Upper half of a slide-in battery case for a toy drone. Datum: front end of the pack, on its centre line, at the joint with the lower half.

- Lower half: 26 x 44 mm, 4.8 deep. A tongue 0.5 mm high runs round its joint, 0.6 mm in from the outside. It carries an energy director for welding.
- Lithium pouch cell: top 3.05 mm above the joint; leave 0.5 mm for swelling.
- Circuit board: upright, 23.2 wide, 0.8 thick, front face 3.6 mm from the datum, reaching 3.55 above the joint. Its connector, 11.6 wide and 3 high above the joint, faces forward.
- Bay in the drone: 26.5 wide, 9.9 high.
- A spring tongue forms part of the bay's roof. Its triangular hole points forward, with a straight rear edge 38.6 mm from the datum and 6.4 wide. The tongue ends in a ring by which a finger lifts it, with a 40 degree lead-in on the underside.
- The 18 g pack must stay in through a 2 m fall, come out by hand, and not go in upside down.
- 300,000 a year.

The case encloses a lithium cell, so I use flame-retardant PC-ABS. It also welds well. A lip round the lid goes outside the lower half's tongue, and ultrasonic welding closes the joint for good without screws. The lip's inside stands 0.05 mm off the tongue on each side, because with no play moulding scatter can jam them before they weld. That leaves the lip 0.55 mm thick.

The lid is 4.8 mm high with a 1.15 mm roof, which leaves 0.6 mm over the cell. Ribs grip the ends of the circuit board with 0.05 mm of play on each face, so plugging in doesn't load the cell's tabs. A notch at the front clears the connector.

On top a wedge-shaped nub, 1.2 mm high, snaps into the triangular hole. With the pack on the bay's floor it catches by 0.9 mm, and its flat rear face has 0.3 mm of play. The nub's front begins with an upright step of 0.6 mm. Upside down, the pack measures 10.2 mm there and can't go fully into the 9.9 mm bay.

A groove 20 mm long and 0.4 mm deep near the rear gives a fingernail its hold. Everything draws in line, so a two-plate mould makes it.

CAD program (FreeCAD, mm):

```python
"""Battery lid. The origin is the middle of the pack at the joint, 22 mm behind the brief's datum; +Y points to the rear.

BAY_FRONT, LATCH_HOLE, PACK_Y, GRIP_Y and PROTECTION_Y count from the drone's centre, where the datum lies at y = -18.7.
"""

import math
import FreeCAD as App
import Part
from FreeCAD import Vector

DRAFT, SHUT_OFF = 0.7, 4  # degrees: on walls, and where the halves of a mould shut on each other
BAY_FRONT = -18.7
LATCH_HOLE = [(0, 16.2), (3.2, 18.8), (3.2, 19.9), (-3.2, 19.9), (-3.2, 18.8)]
LEAD_IN = 0.3
BOARD_T = 0.8
PACK_W, PACK_L, PACK_H, PACK_WALL = 26, 44, 9.6, 1.15
TONGUE_IN, TONGUE_H = 0.6, 0.5  # from the outside, and high; the tongue locates the halves of the case
TONGUE_PLAY = 0.05  # on each side, between the tongue and the lid's lip, so that they don't jam before they weld
PACK_Y = BAY_FRONT + PACK_L / 2
NUB_H, NUB_STEP, NUB_PLAY = 1.2, 0.6, 0.3  # upside down, the step meets the floor of the bay and keeps the pack out
GRIP_Y, GRIP_W, GRIP_L, GRIP_DEPTH = 23.1, 20, 1.2, 0.4  # a groove for the fingernail that draws the pack
RECEPTACLE_W = 11.6
RECEPTACLE_L = 3.6
RECEPTACLE_H = 6
PROTECTION_Y = BAY_FRONT + RECEPTACLE_L
GUIDE_X, GUIDE_T, GUIDE_PLAY = 10.5, 1.0, 0.05  # ribs in both halves hold that board's ends

UP = Vector(0, 0, 1)


def slab(points, direction):
    """A polygon, extruded."""
    return Part.Face(Part.makePolygon(points + points[:1])).extrude(direction)


def rounded_rectangle(width, length, radius, z):
    x, y, r = width / 2 - radius, length / 2 - radius, radius
    return Part.Wire([
        Part.makeLine(Vector(-x, -y - r, z), Vector(x, -y - r, z)),
        Part.makeCircle(r, Vector(x, -y, z), UP, 270, 360),
        Part.makeLine(Vector(x + r, -y, z), Vector(x + r, y, z)),
        Part.makeCircle(r, Vector(x, y, z), UP, 0, 90),
        Part.makeLine(Vector(x, y + r, z), Vector(-x, y + r, z)),
        Part.makeCircle(r, Vector(-x, y, z), UP, 90, 180),
        Part.makeLine(Vector(-x - r, y, z), Vector(-x - r, -y, z)),
        Part.makeCircle(r, Vector(-x, -y, z), UP, 180, 270),
    ])


def drafted_block(width, length, radius, z, height):
    """A block with rounded corners that narrows upwards from z."""
    inset = height * math.tan(math.radians(DRAFT))
    return Part.makeLoft([
        rounded_rectangle(width, length, radius, z),
        rounded_rectangle(width - 2 * inset, length - 2 * inset, radius - inset, z + height),
    ], True, True)


def slot(width, length, y, z):
    x, r = (width - length) / 2, length / 2
    return Part.Wire([
        Part.makeLine(Vector(-x, y - r, z), Vector(x, y - r, z)),
        Part.makeCircle(r, Vector(x, y, z), UP, -90, 90),
        Part.makeLine(Vector(x, y + r, z), Vector(-x, y + r, z)),
        Part.makeCircle(r, Vector(-x, y, z), UP, 90, 270),
    ])


def terminal_notch():
    """The part of the receptacle's window that lies in the lid. It narrows away from the split."""
    height = 1.15 + RECEPTACLE_H / 2
    sections = []
    for z, inset in ((-1, 0), (-1 + height, height * math.tan(math.radians(SHUT_OFF)))):
        x, y = (RECEPTACLE_W + 0.9) / 2 - inset, 2 - inset
        middle = -PACK_L / 2
        sections.append(Part.makePolygon([
            Vector(-x, middle - y, z), Vector(x, middle - y, z), Vector(x, middle + y, z),
            Vector(-x, middle + y, z), Vector(-x, middle - y, z),
        ]))
    return Part.makeLoft(sections, True, True)


def case_half():
    """A tray from the split at z = 0 up, with its half of the joint, of the receptacle's window and of the board's guides."""
    depth, inner = PACK_H / 2, PACK_W / 2 - PACK_WALL
    joint_in = TONGUE_IN - TONGUE_PLAY
    front, rear = PROTECTION_Y - PACK_Y - GUIDE_PLAY, PROTECTION_Y - PACK_Y + BOARD_T + GUIDE_PLAY

    half = drafted_block(PACK_W, PACK_L, 1.2, 0, depth)
    half = half.makeFillet(0.6, [e for e in half.Edges if e.CenterOfMass.z > depth - 0.01])
    half = half.cut(drafted_block(PACK_W - 2 * joint_in, PACK_L - 2 * joint_in, 0.6, 0, TONGUE_H + 0.1))
    half = half.cut(drafted_block(PACK_W - 2 * PACK_WALL, PACK_L - 2 * PACK_WALL, 0.3,
                                  -TONGUE_H, depth - PACK_WALL + TONGUE_H))
    half = half.cut(terminal_notch())

    guides = []
    for y, out in ((front, -1), (rear, 1)):
        for x in (GUIDE_X, -inner - 0.3):
            guides.append(slab([
                Vector(x, y, depth - PACK_WALL / 2),
                Vector(x, y + out * GUIDE_T, depth - PACK_WALL / 2),
                Vector(x, y + out * (GUIDE_T - 0.05), 0.8),
                Vector(x, y + out * LEAD_IN, 0.8),
                Vector(x, y + out * 0.03, 1.3),
            ], Vector(inner + 0.3 - GUIDE_X, 0, 0)))
    return half.multiFuse(guides).removeSplitter()


def make_battery_lid():
    tip, catch, half = LATCH_HOLE[0][1] + 1.1 - PACK_Y, LATCH_HOLE[2][1] - NUB_PLAY - PACK_Y, LATCH_HOLE[2][0] - 0.5
    top = PACK_H / 2

    nub = slab([
        Vector(0.7, tip, top - 0.2), Vector(half, catch - 0.6, top - 0.2), Vector(half, catch, top - 0.2),
        Vector(-half, catch, top - 0.2), Vector(-half, catch - 0.6, top - 0.2), Vector(-0.7, tip, top - 0.2),
    ], Vector(0, 0, 2))
    nub = nub.common(slab([
        Vector(-5, tip, top - 0.2), Vector(-5, tip, top + NUB_STEP), Vector(-5, tip + 1.2, top + NUB_H),
        Vector(-5, catch + 1, top + NUB_H), Vector(-5, catch + 1, top - 0.2),
    ], Vector(10, 0, 0)))
    lid = case_half().fuse(nub)

    inset = GRIP_DEPTH * math.tan(math.radians(5))
    grip = Part.makeLoft([
        slot(GRIP_W - 2 * inset, GRIP_L - 2 * inset, GRIP_Y - PACK_Y, top - GRIP_DEPTH),
        slot(GRIP_W, GRIP_L, GRIP_Y - PACK_Y, top),
    ], True, True)
    return lid.cut(grip).removeSplitter()


result = make_battery_lid()
Part.show(result)
```
